This piece joins a mowing robot's blade to its motor, at 4,000 rpm and up to 0.8 N m, among wet clippings; 30,000 a year. Heights count from the blade's top face, on the spin axis. The blade is 2 mm thick, with a 22.5 mm bore and two opposite 5.2 mm holes on a 28 mm radius; the motor's steel stub has a 13.94 mm pilot from 4 to 13 mm and a hexagon, 17 mm across flats, from 13 to 19 mm. Two latches, 8 mm wide, stand against opposite flats, 69 degrees clockwise from the blade's holes as seen from above, each with a toe 2 mm high on the blade, reaching in to a radius of 5.5 mm, that the piece must hold down, and a heel in the blade's bore. A cap closes the underside, 4.2 mm down, on one central 3.9 mm screw. The blade must run true and pull off by hand.

Running true and driving are kept apart. A bored 14 mm seat takes the stub's pilot with 0.06 mm of play, and a hexagonal socket above it carries only torque.

I mould it in glass-filled nylon for strength at the socket. A spigot of 22.54 mm presses into the blade's bore. The pilot's seat is then bored true to that spigot, because moulding alone would not hold the two concentric.

Two 5 mm pegs drive the blade, each with 0.8 / (2 x 0.028) = 14 N, so the press fit need not. The 4 mm foot plate is longest towards them.

The socket's wall is about 3 mm. Two slots, 8.4 mm wide, open it for the latches and leave two jaws; recesses under the plate trap the latches' toes against the blade. A flared mouth finds the stub. A boss below takes the cap's screw.

The part in CadQuery (millimetres):

```python
"""Blade hub. Sits on the blade: its spigot is pressed into the blade's bore and two pegs drive it; a bored seat takes the stub's pilot, two jaws its hexagon, and two slots the latches.
The blade's top face lies at z = 12, and the latches stand on the x axis."""

import math
import cadquery as cq


def tan(degrees):
    return math.tan(math.radians(degrees))


def polar(radius, degrees):
    return radius * math.cos(math.radians(degrees)), radius * math.sin(math.radians(degrees))


PILOT = 3.1
DRAFT = 0.6
TIGHT = 0.08  # press fit of steel in a moulding; the spigot, a moulding in steel, takes half of it
BLADE_T = 2
BLADE_DISH = 10
BLADE_BORE = 22.5
BLADE_PEGS, BLADE_PEG_WAYS, BLADE_PEG_HOLE = 28, (69, 249), 5.2  # their circle's radius, and their angles from the latches
HUB_PLATE = 4
STUB_AF = 17
STUB_PILOT = 14
STUB_Z = (16, 25, 31, 32.9)
LATCH_W = 8


def post(at, d, z0, z1, draft):
    """A round boss, pin or hole: d across at z0, narrowing toward z1 by its draft."""
    high = abs(z1 - z0)
    return cq.Solid.makeCone(d / 2, d / 2 - high * tan(draft), high, cq.Vector(*at, z0), cq.Vector(0, 0, z1 - z0))


def hexagon(across_flats):
    """Corners of a hexagon whose flats face x."""
    return [polar(across_flats / math.sqrt(3), 30 + 60 * k) for k in range(6)]


def hex_seat(across_flats, z0, z1, draft):
    """A hexagonal recess that widens from z0 up to z1 by draft degrees."""
    high = z1 - z0
    return (
        cq.Workplane("XY", origin=(0, 0, z0))
        .polyline(hexagon(across_flats)).close()
        .workplane(offset=high)
        .polyline(hexagon(across_flats + 2 * high * tan(draft))).close()
        .loft(ruled=True)
    )


BLADE_TOP = BLADE_DISH + BLADE_T
HUB_CAP_Z = (4.5, 7.8)

top, slot, boss_end = BLADE_TOP + HUB_PLATE, LATCH_W / 2 + 0.2, HUB_CAP_Z[1] + 0.15  # the cap's rim grips the blade before its floor meets the boss
_, step, rim, _ = STUB_Z

# Plate
plate = (
    cq.Sketch()
    .polygon([(12, -34), (25, -14), (25, 14), (12, 34), (-12, 34), (-25, 14), (-25, -14), (-12, -34), (12, -34)])
    .vertices("<Y or >Y").fillet(8)
    .reset()
    .vertices("<X or >X").fillet(12)
    .reset()
)
hub = cq.Workplane("XY", origin=(0, 0, BLADE_TOP)).placeSketch(plate).extrude(HUB_PLATE, taper=1)

# Hexagonal socket and the rib across it
corners = hexagon(STUB_AF + 6)
socket = cq.Sketch().polygon([*corners, corners[0]]).vertices().fillet(5).reset()
hub = hub.union(cq.Workplane("XY", origin=(0, 0, top)).placeSketch(socket).extrude(rim - top, taper=DRAFT))
hub = hub.union(cq.Workplane("XY", origin=(0, 0, top)).rect(2.6, 48).extrude(8, taper=DRAFT))

# Pegs, screw boss and spigot
for way in BLADE_PEG_WAYS:
    hub = hub.union(post(polar(BLADE_PEGS, way), BLADE_PEG_HOLE - 0.2, BLADE_TOP, BLADE_DISH, 1))
hub = hub.union(post((0, 0), 7.8, BLADE_TOP, boss_end, 1))
hub = hub.union(
    cq.Workplane("XY", origin=(0, 0, BLADE_DISH))
    .circle((BLADE_BORE + TIGHT / 2) / 2)
    .circle((BLADE_BORE - 4) / 2)
    .extrude(BLADE_T)
)

# Seat for the stub's pilot, and the cored screw hole
hub = hub.cut(cq.Workplane("XY", origin=(0, 0, top)).circle(STUB_PILOT / 2).extrude(step - top))
hub = hub.cut(post((0, 0), PILOT, boss_end, top, DRAFT))

# Jaws for the stub's hexagon, with a lead-in
hub = hub.cut(hex_seat(STUB_AF + 0.15, step - 0.2, rim - 1, DRAFT))
hub = hub.cut(hex_seat(STUB_AF + 0.26, rim - 1, rim, 35))

# Latch slots
x0, x1 = STUB_AF / 2, 30
high = rim - BLADE_TOP
spread = 2 * high * tan(DRAFT)
latch_slot = (
    cq.Workplane("XY", origin=((x0 + x1) / 2, 0, BLADE_TOP))
    .rect(x1 - x0, 2 * slot)
    .workplane(offset=high)
    .rect(x1 - x0 + spread, 2 * slot + spread)
    .loft(ruled=True)
)
latch_window = cq.Workplane("XY", origin=((5.3 + 12) / 2, 0, BLADE_DISH)).rect(12 - 5.3, 2 * slot).extrude(BLADE_T + 2)
for angle in (0, 180):
    hub = hub.cut(latch_slot.rotate((0, 0, 0), (0, 0, 1), angle))
    hub = hub.cut(latch_window.rotate((0, 0, 0), (0, 0, 1), angle))

result = hub
```
